Design the joint between leg and skid for the drone's left rear and right front corners, 200 a year. Both are carbon tubes, 25 mm outside; the leg's bore is 23. Datum: the skid's axis, which lies level 24 mm above the ground. The leg's axis meets it. Going up, it leans 26 degrees toward the craft's centre plane and 5.5 degrees toward mid-length. Its end stands 16 mm from the skid's axis. The skid is pushed in endwise once all legs stand, so it must slide freely first and be held afterwards; the leg never comes out again. In an 8 g landing the ground pushes up with 510 N. Grass, mud and water are normal.

Two leans at once make this awkward to machine and easy to sinter, so it is PA12, built with its sleeve upright.

The leg sits in a 25.4 mm sleeve up to 96 mm from the skid's axis, an 80 mm grip for glue. The two leans together tilt the leg 26.5 degrees, so at the sleeve's mouth the landing load bends it by 510 x 96 x sin 26.5° = 21,800 N mm. Six M3 bolts back up the glue, four one way and two across, with nuts in hexagonal pockets so that one key does the job. The sleeve is 32 mm outside near the skid, where three of the four lie, and 30 mm above.

The skid runs through a ring 32 mm long with a 25.3 mm bore. A 2 mm slit underneath and two pinch screws close it once the skid is in. The ears for those screws are turned level with the ground and end 18.5 mm below the axis, so 5.5 mm stay free under them.

The part in FreeCAD (millimetres):

```python
"""Mirrored tee. The origin is where the leg's axis meets the skid's. Y runs along the skid toward mid-length,
Z leans 26 degrees from plumb toward the craft's centre plane, and -x faces outward.
make_tee builds the mirror image, whose +x faces outward."""

import math
import FreeCAD as App
import Part
from FreeCAD import Vector

CLEAR = {2.2: 2.6, 2.9: 3.3, 3: 3.4, 3.5: 3.9, 4: 4.5, 5: 5.5}
WELL_D = {2.2: 4.6, 3: 6.2}  # sunk seats for heads
NUT_FLATS, NUT_H = 5.5, 2.4  # ISO 4032 M3
PRINT_PLAY, PRINT_HOLE = 0.3, 0.4  # play of the skid in its ring; of the leg in its sleeve
LEG_D = 25
LEG_FROM = 16
SPLAY = 26
RAKE = 5.5
TEE_LEAN = math.degrees(math.asin(math.cos(math.radians(SPLAY)) * math.sin(math.radians(RAKE))))
TEE_RING_D, TEE_RING_L, TEE_D, TEE_TOP, SLEEVE_D, SLEEVE_TOP = 31, 32, 32, 48, 30, 96
TEE_SCREWS, TEE_CROSS_SCREWS, TEE_PAD_D, TEE_SEAT, TEE_NUT_SEAT = (25, 34, 43, 88), (38.5, 82), 8.5, 16.5, 15
TEE_GUSSET, TEE_GUSSET_W = [(10, 2), (15, 2), (16.5, 20), (13, 20)], 4
RING_SCREW_YS, RING_SCREW_R, RING_EAR_W, RING_EAR_H, RING_SLIT = (-11, 11), 15, 14, 7, 2  # the ring is a pinch clamp
X, Y, Z = Vector(1, 0, 0), Vector(0, 1, 0), Vector(0, 0, 1)


def boss(at, way, d, length):
    return Part.makeCylinder(d / 2, length, at, way)


def hole(part, at, way, d, depth):
    return part.cut(boss(at, way, d, depth))


def profile_face(profile, y=0):
    """A face parallel to the XZ plane from (x, z) points."""
    points = [Vector(x, y, z) for x, z in profile]
    return Part.Face(Part.makePolygon(points + points[:1]))


def turned(profile):
    """A solid of revolution about Z from (radius, height) points."""
    return profile_face(profile).revolve(Vector(0, 0, 0), Z, 360)


def seat(at, way, x):
    """The place of a screw or fitting whose head bears at `at` and faces `way`."""
    return App.Placement(at, App.Rotation(x, way.cross(x), way, "ZXY"))


def heading(place, way):
    return place.Rotation.multVec(way)


# the leg's axis in the tee, whose Y runs along the skid and whose +x faces outward
TEE_LEG = App.Placement(Vector(0, 0, 0), App.Rotation(X, -TEE_LEAN))
TEE_LEVEL = App.Placement(Vector(0, 0, 0), App.Rotation(Y, SPLAY))  # in the tee: +x level and outward, +z up
LEG_BOLTS = [*[(X, z) for z in TEE_SCREWS], *[(Y * -1, z) for z in TEE_CROSS_SCREWS]]
RING_NUT_SEAT = RING_EAR_W / 2 - NUT_H
TEE_HEADS = [TEE_LEG * seat(way * TEE_SEAT + Z * z, way, Z) for way, z in LEG_BOLTS]
TEE_NUTS = [TEE_LEG * seat(way * -TEE_NUT_SEAT + Z * z, way * -1, Z.cross(way)) for way, z in LEG_BOLTS]
RING_HEADS = [TEE_LEVEL * seat(Vector(RING_EAR_W / 2, y, -RING_SCREW_R), X, Y) for y in RING_SCREW_YS]
RING_NUTS = [TEE_LEVEL * seat(Vector(-RING_NUT_SEAT, y, -RING_SCREW_R), X * -1, Y) for y in RING_SCREW_YS]


def nut_pocket(nut):
    radius = (NUT_FLATS + 0.2) / 2 / math.cos(math.radians(30))
    corners = [Vector(radius * math.cos(math.radians(60 * i)), radius * math.sin(math.radians(60 * i)), 0) for i in range(6)]
    pocket = Part.Face(Part.makePolygon(corners + corners[:1])).extrude(Z * 8)
    return pocket.transformed(nut.toMatrix())


def make_tee():
    """The leg is bonded and bolted through; the ring pinches the skid. The nuts lie in pockets that keep them from turning."""
    up, ear_low = heading(TEE_LEG, Z), -RING_SCREW_R - RING_EAR_H / 2
    tee = boss(Y * (-TEE_RING_L / 2), Y, TEE_RING_D, TEE_RING_L)
    sleeve = turned([(0, 4), (12, 4), (TEE_D / 2, 21), (TEE_D / 2, TEE_TOP - 1), (TEE_D / 2 - 1.5, TEE_TOP), (SLEEVE_D / 2, TEE_TOP + 1),
                     (SLEEVE_D / 2, SLEEVE_TOP - 1), (SLEEVE_D / 2 - 1, SLEEVE_TOP), (0, SLEEVE_TOP)])
    tee = tee.fuse(sleeve.transformed(TEE_LEG.toMatrix()))
    gusset = profile_face(TEE_GUSSET, -TEE_GUSSET_W / 2).extrude(Y * TEE_GUSSET_W)
    tee = tee.fuse(gusset.transformed(TEE_LEG.toMatrix()))
    ear = Part.makeBox(RING_EAR_W, TEE_RING_L, -ear_low, Vector(-RING_EAR_W / 2, -TEE_RING_L / 2, ear_low))
    ear = ear.makeFillet(1, [e for e in ear.Edges if e.BoundBox.YLength > TEE_RING_L / 2])
    tee = tee.fuse(ear.transformed(TEE_LEVEL.toMatrix())).removeSplitter()
    for head in TEE_HEADS:
        tee = tee.fuse(boss(head.Base, heading(head, Z * -1), TEE_PAD_D, TEE_SEAT + TEE_NUT_SEAT + NUT_H - 0.5))
    tee = tee.removeSplitter()
    tee = hole(tee, Y * -TEE_RING_L, Y, LEG_D + PRINT_PLAY, 2 * TEE_RING_L)
    tee = hole(tee, up * LEG_FROM, up, LEG_D + PRINT_HOLE, SLEEVE_TOP)
    slit = Part.makeBox(RING_SLIT, TEE_RING_L, TEE_RING_D, Vector(-RING_SLIT / 2, -TEE_RING_L / 2, -TEE_RING_D))
    tee = tee.cut(slit.transformed(TEE_LEVEL.toMatrix()))
    for head, nut in zip(TEE_HEADS + RING_HEADS, TEE_NUTS + RING_NUTS):
        tee = hole(tee, head.Base, heading(head, Z * -1), CLEAR[3], (head.Base - nut.Base).Length)
        tee = hole(tee, head.Base, heading(head, Z), WELL_D[3], 6)
        tee = tee.cut(nut_pocket(nut))
    return tee.removeSplitter()


def make_mirrored_tee():
    return make_tee().mirror(Vector(0, 0, 0), X)


result = make_mirrored_tee()
Part.show(result)
```
